- Hollow stub on which one side of a robot's wrist bends; a drive shaft runs through it.
- Datum: wrist centre, y outward along the bend axis; mm.
- Fork cheek: from y 33 to 39, bore Ø40, eight M3 threads on Ø57, right through it.
- A pulley turns from y 42 outward, and its Ø11.8 hub from y 40; at the stub's other end a gear's Ø15 hub reaches in to y 20.
- Wrist body: 6805 bearing (25 × 37 × 7) at y 19 to 26; beyond it a lip seal for a Ø25 shaft, to y 31.2.
- Drive shaft: 688 bearings (8 × 16 × 5) at y 21 to 26 and 35 to 40, fixed with retaining compound; between them the shaft's Ø10 collar, on which a 10 × 14 × 3 shaft seal runs.
- Radial load up to 1.1 kN at the 6805; bends ±135° at 550°/s.
- IP67; 800 a year.

Every surface that matters is round and on one axis, so I turn the stub from C45 bar, from both ends.

Its nose is 25 mm in diameter from y 19 to 33 and serves the bearing and the lip seal together. The seal's track moves at only 9.6 rad/s × 12.5 mm = 0.12 m/s, so it needs no hardening. The load acts 10.5 mm from the cheek: 1.1 kN × 10.5 mm on a 25 mm tube with a 14 mm bore is under 10 MPa.

A 39.97 mm shoulder centres the stub in the cheek. The flange is 64 mm across and 2.5 thick, which leaves 0.5 mm to the pulley, and has eight 3.4 mm holes. For IP67 it is bedded on liquid gasket, and its screws go in with thread locker, since their threads go through the cheek.

Inside, two 16.02 mm seats let the small bearings slide in with their compound. The 14 mm land between them holds the shaft seal. It stands 0.1 mm clear of each bearing: the shaft's collar sets them 9 mm apart, and their outer rings must not be pushed home against the land while the compound sets.

CAD program (CadQuery, mm):

```python
"""Wrist pivot. Drawn along z from the wrist centre: z here is the brief's y."""

import cadquery as cq

CLEAR = {3: 3.4, 4: 4.5, 5: 5.5, 6: 6.6, 8: 9, 10: 11, 12: 13.5, 16: 18}  # ISO 273 medium
FIT = 0.03

SHIM_T = 1
SHAFT_SEAL = (10, 14, 3)
MITRE_BACK = 20
IN_BORE = 0.02
BELT_FLOOR_Y = 39
PLATE_T = 2.5
PULLEY_HUB_Y = (40, 47.5)
PIVOT_SPOTS = (57, 8)  # pitch circle diameter, number of holes
PIVOT_FLANGE_D = 64
SLEEVE_PILOT = 40
CHEEK_Y = (-29.5, 33)
PIVOT_BEARING, PIVOT_Y, BEVEL_BEARING = (25, 37, 7), 19, (8, 16, 5)  # 6805 and 688
BEVEL_BEARING_Y = (MITRE_BACK + SHIM_T, PULLEY_HUB_Y[0] - BEVEL_BEARING[2])

PIVOT_TOP, BEVEL_SEAT_D = BELT_FLOOR_Y + PLATE_T, BEVEL_BEARING[1] + IN_BORE  # the outer rings slide in, on retaining compound
PIVOT_LAND = (BEVEL_BEARING_Y[0] + BEVEL_BEARING[2] + 0.1, BEVEL_BEARING_Y[1] - 0.1)  # it holds the shaft's seal

# (diameter, height) points: up the outside, then down the bore
PIVOT_PROFILE = [
    (PIVOT_BEARING[0] - 1, PIVOT_Y),
    (PIVOT_BEARING[0], PIVOT_Y + 0.5),
    (PIVOT_BEARING[0], CHEEK_Y[1]),
    (SLEEVE_PILOT - 1, CHEEK_Y[1]),
    (SLEEVE_PILOT - FIT, CHEEK_Y[1] + 0.5),
    (SLEEVE_PILOT - FIT, BELT_FLOOR_Y),
    (PIVOT_FLANGE_D, BELT_FLOOR_Y),
    (PIVOT_FLANGE_D, PIVOT_TOP),
    (16.6, PIVOT_TOP),
    (BEVEL_SEAT_D, PIVOT_TOP - 0.3),
    (BEVEL_SEAT_D, PIVOT_LAND[1]),
    (SHAFT_SEAL[1], PIVOT_LAND[1]),
    (SHAFT_SEAL[1], PIVOT_LAND[0]),
    (BEVEL_SEAT_D, PIVOT_LAND[0]),
    (BEVEL_SEAT_D, PIVOT_Y + 0.3),
    (16.6, PIVOT_Y),
]

pivot = (
    cq.Workplane("XZ")
    .polyline([(d / 2, z) for d, z in PIVOT_PROFILE])
    .close()
    .revolve(360, (0, 0), (0, 1))
    .faces(">Z")
    .workplane(origin=(0, 0, PIVOT_TOP))
    .polarArray(PIVOT_SPOTS[0] / 2, 0, 360, PIVOT_SPOTS[1])
    .hole(CLEAR[3])
)

result = pivot
```
